- Purpose: hold a flat motor concentric with a strain wave reducer, and close the greased gear space.
- Datum: the housing's rim, z = 0, motor side positive.
- Housing: 74.5 mm bore, 4.5 mm deep; six M3 on an 82 mm circle in the rim.
- Motor: mounting face at z 3.5, 25 mm pilot 1.5 mm long, three M4 on 38 mm, 10 mm shaft. Mass 470 g.
- Shaft seal: 17 mm outside, 3 mm thick.
- In the gear space: screw heads on a 62 mm circle, 5.5 mm across, up to z −1.5. A 32 mm flange turns up to z −1.5.
- The motor's own bearings carry the reducer's input, so centring play must stay near 0.02 mm.
- Grease must stay in at any attitude.
- Quantity: 180 a year.

Centring comes first, so the plate has a spigot with 0.02 mm of play in the housing, and the motor's pilot seat is in the same piece. It is milled from 7075 plate, spigot side first. The pilot seat is 1.7 mm deep, 0.2 mm more than the pilot's length: in a seat of just 1.5 mm, a slightly long pilot would hold the motor off its mounting face. That leaves the 3 mm seal a bore of 2.8 mm, so the seal must be pressed in only until it is level with the seat's floor. It then stands 0.2 mm out on the gear side, 0.3 mm clear of the turning flange.

The spigot is 4 mm long and bored to 68.6 mm, which clears the gear's screw heads by about 0.5 mm. A groove round it takes a 1.5 mm O-ring. The gap to the bore is 1.25 mm, so the cord is squeezed by 0.25 mm, or 17%.

Most of the plate is a 2.5 mm web. A countersink for M4 is 2.25 mm deep and would leave almost nothing there, so 4.5 mm thick lands run out to the three motor screws. The middle land also holds the seal, and its face stays 0.5 mm clear of the turning flange. The motor screws' holes lead out of the gear space, so the screws are set with threadlocker, under their heads too, which keeps the grease in.

The model, in CadQuery:

```python
"""Motor plate. The housing's rim is at z = 36, and the motor side is up."""

import math
import cadquery as cq

CENTRING = 0.02
LEAD_IN = 0.5
HOUSING_R, HOUSING_TOP, MOUTH_D = 40, 36, 74.5
EAR_PCD, EAR_R, EAR_BLEND = 82, 4.5, 5.5
MOTOR_Z = 39.5
MOTOR_PILOT_D = 25
MOTOR_PILOT_T = 1.5
PILOT_ROOM = 0.2  # beyond the pilot's end, so that the motor lies on its mounting face
MOTOR_PCD = 38
SPIGOT_Z, SPIGOT_ID, PLATE_FLOOR, PLATE_WEB = 32, 68.6, 35, 2.5
O_RING_D = 72
O_GROOVE_Z = 33
O_GROOVE_W = 2
SEAL_OD = 17
CLEAR = {3: 3.4, 4: 4.5, 5: 5.5, 6: 6.6}


def at_z(z):
    return cq.Workplane("XY", origin=(0, 0, z))


def blended(body, core_r, r):
    """Rounds the inside corners round a core, as a mill leaves them."""
    return (
        body.edges("|Z")
        .filter(lambda e: abs(math.hypot(e.Center().x, e.Center().y) - core_r) < 0.01)
        .fillet(r)
    )


PILOT_FLOOR = MOTOR_Z - MOTOR_PILOT_T - PILOT_ROOM  # the seal is pressed in until it is level with this

# round the seal and the motor's screws
LAND_R = SEAL_OD / 2 + 3
LAND_T = MOTOR_Z - PLATE_WEB - PLATE_FLOOR
lands = at_z(PLATE_FLOOR).circle(LAND_R).extrude(LAND_T)
arm = at_z(PLATE_FLOOR).center(0, MOTOR_PCD / 4).slot2D(MOTOR_PCD / 2 + 12, 12, 90).extrude(LAND_T)
for angle in (0, 120, 240):
    lands = lands.union(arm.rotate((0, 0, 0), (0, 0, 1), angle))
lands = blended(lands, LAND_R, EAR_BLEND)

spigot = (
    at_z(SPIGOT_Z)
    .circle((MOUTH_D - CENTRING) / 2)
    .extrude(HOUSING_TOP - SPIGOT_Z)
    .faces("<Z")
    .edges()
    .chamfer(LEAD_IN)
)
o_groove = at_z(O_GROOVE_Z).circle(MOUTH_D / 2).circle(O_RING_D / 2).extrude(O_GROOVE_W)

plate = at_z(HOUSING_TOP).circle(HOUSING_R).extrude(MOTOR_Z - HOUSING_TOP)
ears = at_z(HOUSING_TOP).polarArray(EAR_PCD / 2, 0, 360, 6).circle(EAR_R).extrude(MOTOR_Z - HOUSING_TOP)
plate = blended(plate.union(ears), HOUSING_R, EAR_BLEND)

recess = at_z(SPIGOT_Z).circle(SPIGOT_ID / 2).extrude(MOTOR_Z - PLATE_WEB - SPIGOT_Z)

# the seats of the seal and the motor's pilot, each with a lead-in at its mouth
seats = (
    cq.Workplane("XZ")
    .polyline([
        (0, PLATE_FLOOR),
        (SEAL_OD / 2 + LEAD_IN, PLATE_FLOOR),
        (SEAL_OD / 2, PLATE_FLOOR + LEAD_IN),
        (SEAL_OD / 2, PILOT_FLOOR),
        (MOTOR_PILOT_D / 2, PILOT_FLOOR),
        (MOTOR_PILOT_D / 2, MOTOR_Z - LEAD_IN),
        (MOTOR_PILOT_D / 2 + LEAD_IN, MOTOR_Z),
        (0, MOTOR_Z),
    ])
    .close()
    .revolve(360, (0, 0, 0), (0, 1, 0))
)

part = plate.union(spigot.cut(o_groove)).cut(recess).union(lands).cut(seats)

# the ears' holes from the top, the motor's countersunk holes from below
part = (
    part.copyWorkplane(at_z(MOTOR_Z))
    .polarArray(EAR_PCD / 2, 0, 360, 6)
    .hole(CLEAR[3])
)
underside = cq.Plane(origin=(0, 0, PLATE_FLOOR), xDir=(-1, 0, 0), normal=(0, 0, -1))
part = (
    part.copyWorkplane(cq.Workplane(underside))
    .polarArray(MOTOR_PCD / 2, 90, 360, 3)
    .cskHole(CLEAR[4], 9, 90)
)

result = part
```
